Cables enter a switchgear enclosure through a removable plate in its bottom. A seal is needed between plate and bottom. Positions are from the plate's centre.
- Plate: 545 x 130 mm with 12 mm corners, flush in a recess whose floor is only 1 mm larger all round.
- Opening in the bottom: 520 x 105 mm. At least 450 x 90 mm must stay free for cables.
- Ten nut spigots of 7.5 mm diameter cross the joint: eight at x = ±75 and ±225 mm, y = ±59.5 mm, and two at x = ±267 mm, y = 0.
- The spigots stop the plate 1.9 to 2.2 mm from the bottom.
- The installer takes the plate off to drill it, and the seal must come away with it in one piece.
- Hosed from outside, IP66.
- 20,000 a year.

A gap of 1.9 to 2.2 mm has to be sealed round a large opening and round ten spigots. I take closed-cell foam, which doesn't soak up water, 3 mm thick. The gap squeezes it by 27 to 37%. It is cut from self-adhesive sheet on a steel-rule die, so it stays on the plate when that comes off.

The outline is the plate's own, 545 x 130 mm. The inside is 515 x 100 mm, which makes a frame 15 mm wide in one piece, without joints. It reaches 2.5 mm past the opening's edge, so a gasket stuck on slightly askew still covers that edge all round, and the cables keep more than their 450 x 90 mm.

The holes are 7 mm for 7.5 mm spigots, so the foam grips each one. They are closed holes: 2 mm of foam remains outside them and 6 mm inside, and no water path opens at a screw.

The model, in build123d:

```python
"""Gland gasket. Bonded to the plate; its closed holes hug the nuts' spigots."""

from build123d import *

GLAND_PLATE = (545, 130)
GLAND_OPENING = (520, 105)
GLAND_R = 12
GLAND_GASKET_T = 3
GLAND_PITCH = 150
SCREW_INSET = 5.5
GASKET_LAP = 2.5
GASKET_HOLE = 7
SCREW_X, SCREW_Y = (size / 2 - SCREW_INSET for size in GLAND_PLATE)
GLAND_SCREWS = [(i * GLAND_PITCH, s * SCREW_Y) for i in (-1.5, -0.5, 0.5, 1.5) for s in (-1, 1)] + [(-SCREW_X, 0), (SCREW_X, 0)]

with BuildPart() as gasket:
    with BuildSketch():
        RectangleRounded(*GLAND_PLATE, GLAND_R)
        RectangleRounded(*(size - 2 * GASKET_LAP for size in GLAND_OPENING), GLAND_R / 2, mode=Mode.SUBTRACT)
        with Locations(*GLAND_SCREWS):
            Circle(GASKET_HOLE / 2, mode=Mode.SUBTRACT)
    extrude(amount=GLAND_GASKET_T)

result = gasket.part
```
